When a drone's folding arm swings shut, it stops against the heads of two M6 screws in the frame. We need something in the arm's hinge casting for each head to land on, so that the soft aluminium A380 doesn't dent and the lock keeps its preload.

Each screw head is flat, 9.6 mm across, with a 4 mm hexagon socket in its middle. It presses squarely with up to 4.7 kN, thousands of times, in dust and spray. Keep the pressure on the casting below 50 MPa.

Around each screw's axis the casting offers room 15 mm across and 4 mm deep, and its seat can be milled to suit. The working face must lie flush with the hinge face. There are eight in an aircraft, so 160,000 a year.

A plain disc does this. At 4.7 kN the casting needs at least 94 mm2 to stay below 50 MPa. A 12 mm disc has 113 mm2, which gives 42 MPa.

The screw head, less its socket, touches on about 58 mm2, so the disc's face sees 80 MPa in repeated contact with grit about. Stainless 420 can be hardened for that and resists the spray. At 2 mm thick, the load spreads from the 9.6 mm head to the disc's full width before it reaches the aluminium.

At 160,000 a year I blank it from strip, harden it and tumble off the burr. Both faces are alike, so it can't go in the wrong way up.

Nothing in its shape holds the disc when the arm is open, so it is glued into a seat milled 12.2 mm across and 2 mm deep, and pressed down onto the seat's floor while the glue sets, to lie flush. If one fell out, its screw head would face a 2 mm gap and the lock would lose its preload.

CAD program (FreeCAD, mm):

```python
"""Seat pad."""

import FreeCAD as App
import Part
from FreeCAD import Vector

SEAT_PAD = (12, 2)

result = Part.makeCylinder(SEAT_PAD[0] / 2, SEAT_PAD[1])
Part.show(result)
```
